Six arms latch to this roof of a drone's hub. Ten a year. Datum: hub centre, x forward, mm.

- Arm blocks at 30°, 90° … 330°: two M3 screws, radius 134, ±11.5 sideways (±12.5 at 150° and 210°). Each pushes inward with 215 N.
- Each block's latch post, 8 wide, rises through the roof; at the underside it spans radius 128.5 to 143.5. The arm's root, 30 wide, needs room beyond 145.
- Latch springs, 8 outside, stand at radius 120.5 and push with 6 to 13 N.
- M3 posts at radius 138, every 60° from 0°; M3 leg bolts at x ±18, y ±84 and ±116.
- A hexagonal hatch, 155.2 across flats, flats facing the arms, lies flush on its own posts.
- Signal leads drop at radius 81, 9 beside each arm's line, plugs already fitted.
- M7 button at (−55, 95.3); 15 mm battery strap at x 104, y −3 and −38.
- Spray mist, 5 to 40 °C.

Routed phenolic laminate, 2 mm thick, suits a plate pushed in its own plane: 215 N on two screws gives 215 / (2 x 3 x 2) = 18 MPa of bearing pressure.

The hatch opening is 156 mm across flats, 0.4 mm clear all round. The lead windows are cut across that seam. With the hatch off they are open notches, so a lead is laid in sideways and its plug never has to pass a hole.

At each arm a slot 8.6 mm wide runs in to radius 127.5 and clears the latch post by 0.3 mm a side. From radius 143.5 a notch 34 mm wide clears the arm's root. Just inboard of the slot, a round seat of 8.6 mm keeps the latch spring from walking. It is 0.8 mm deep, which leaves 1.2 mm of plate under the spring.

Block holes are 3.1 mm to place the arms; post and leg holes are 3.4 mm. The strap slots are 21 x 4 mm.

The model, in build123d:

```python
"""Upper plate."""

import math
from build123d import *

M3_CLOSE = 3.1
M3_CLEAR = 3.4
ARM_ANGLES = range(30, 360, 60)
GAP_ANGLES = range(0, 360, 60)
PLATE_T = 2
LOBE_R, LOBE_HALF, FLAT_R, FLAT_HALF = 162, 30, 148, 38
NOTCH_HALF = 17
UPPER_NOTCH_R = 143.5
POST_SLOT_R = 127.5
ARM_WINDOW = [(52, -9, 5), (85, -13, 5), (85, 13, 5), (52, 9, 5)]
GAP_WINDOW = [(62, -10, 5), (95, -15, 6), (95, 15, 6), (62, 10, 5)]
SPACER_R = 138
HATCH_R = 78
PIN_R = 154
REAR_ARMS = (2, 3)
LUG_W = 8
BLOCK_SCREWS, REAR_BLOCK_SCREWS = ([(-20, -y), (-20, y)] for y in (11.5, 12.5))  # a rear block fits no other place
LATCH_R = 136
SPRING_X = -15.5
SEAT_D = 8.6
SEAT_DEPTH = 0.8
BRACKET_X = 18
BRACKET_Y = (84, 116)
BRACKET_SCREWS = [(s * BRACKET_X, -y) for s in (-1, 1) for y in BRACKET_Y]
STRAP_T = 1
STRAP_SLOT = (21, 4)
PACK_AT, PACK, PACK_STRAP_X = (94, -20.5), (102, 34, 26), (62, 104)
BUTTON_R, BUTTON_ANGLE, BUTTON_D = 110, 120, 7


def polar(r, angle, side=0):
    """The point r along a direction and side to its left."""
    a = math.radians(angle)
    return (r * math.cos(a) - side * math.sin(a), r * math.sin(a) + side * math.cos(a))


def outline(corners, plane=Plane.XY):
    """A sketch through corners (x, y) or (x, y, radius)."""
    points, ends = [Vector(*c[:2]) for c in corners], []
    with BuildSketch(plane) as sketch:
        with BuildLine():
            for k, (point, corner) in enumerate(zip(points, corners)):
                if len(corner) == 2:
                    ends.append((point, point))
                    continue
                back, on = (points[k - 1] - point).normalized(), (points[(k + 1) % len(points)] - point).normalized()
                half, radius = math.radians(back.get_angle(on)) / 2, corner[2]
                ends.append((point + back * (radius / math.tan(half)), point + on * (radius / math.tan(half))))
                ThreePointArc(ends[-1][0], point + (back + on).normalized() * (radius / math.sin(half) - radius), ends[-1][1])
            for (_, start), (end, _) in zip(ends, ends[1:] + ends[:1]):
                Line(start, end)
        make_face()
    return sketch.sketch


def rod(at, along, d, length, mode=Mode.ADD):
    add(Solid.make_cylinder(d / 2, length, Plane(at, z_dir=along)), mode=mode)


def bore(at, along, d, depth):
    rod(at, along, d, depth, Mode.SUBTRACT)


BLOCK_HOLES = [polar(PIN_R + u, a, v) for k, a in enumerate(ARM_ANGLES) for u, v in (REAR_BLOCK_SCREWS if k in REAR_ARMS else BLOCK_SCREWS)]
SPACER_HOLES = [polar(SPACER_R, a) for a in GAP_ANGLES]
BUTTON_AT = polar(BUTTON_R, BUTTON_ANGLE)
BRACKET_HOLES = [(s * x, s * y) for s in (1, -1) for x, y in BRACKET_SCREWS]
SPRING_SEATS = [polar(LATCH_R + SPRING_X, a) for a in ARM_ANGLES]


def turned_to(corners, angle):
    return [(*polar(c[0], angle, c[1]), *c[2:]) for c in corners]


def hub_outline(notch):
    """Six lobes, each with the notch whose right half is given from the rim inward."""
    half = [(*polar(FLAT_R, -30, FLAT_HALF), 6), (LOBE_R, -LOBE_HALF, 5), (LOBE_R, -NOTCH_HALF, 2), *notch]
    lobe = half + [(u, -v, r) for u, v, r in reversed(half)]
    return outline([c for a in ARM_ANGLES for c in turned_to(lobe, a)])


def hatch_outline(play=0):
    return outline([(*polar((HATCH_R - play) / math.cos(math.radians(30)), a), 6 - play) for a in GAP_ANGLES])


def roof_windows():
    """They lie across the seam of roof and hatch, so that no lead is threaded through either. The rear pack strap's other side goes through one."""
    side = PACK[1] / 2 + STRAP_T / 2
    with BuildSketch() as sketch:
        for window, angles in ((ARM_WINDOW, ARM_ANGLES), (GAP_WINDOW, GAP_ANGLES[1:])):
            for a in angles:
                add(outline(turned_to(window, a)))
        with Locations([(x, PACK_AT[1] + side) for x in PACK_STRAP_X] + [(PACK_STRAP_X[1], PACK_AT[1] - side)]):
            SlotOverall(*STRAP_SLOT)
    return sketch.sketch


slot = LUG_W / 2 + 0.3
with BuildPart() as part:
    extrude(hub_outline([(UPPER_NOTCH_R, -NOTCH_HALF, 2.5), (UPPER_NOTCH_R, -slot, 0.5), (POST_SLOT_R, -slot, 2)]), PLATE_T, dir=(0, 0, 1))
    extrude(hatch_outline(), PLATE_T, both=True, mode=Mode.SUBTRACT)
    extrude(roof_windows(), PLATE_T, both=True, mode=Mode.SUBTRACT)
    with Locations(BLOCK_HOLES):
        Hole(M3_CLOSE / 2)
    with Locations(SPACER_HOLES + BRACKET_HOLES):
        Hole(M3_CLEAR / 2)
    with Locations(BUTTON_AT):
        Hole(BUTTON_D / 2 + 0.1)
    for x, y in SPRING_SEATS:
        bore((x, y, PLATE_T), (0, 0, -1), SEAT_D, SEAT_DEPTH)

result = part.part
```
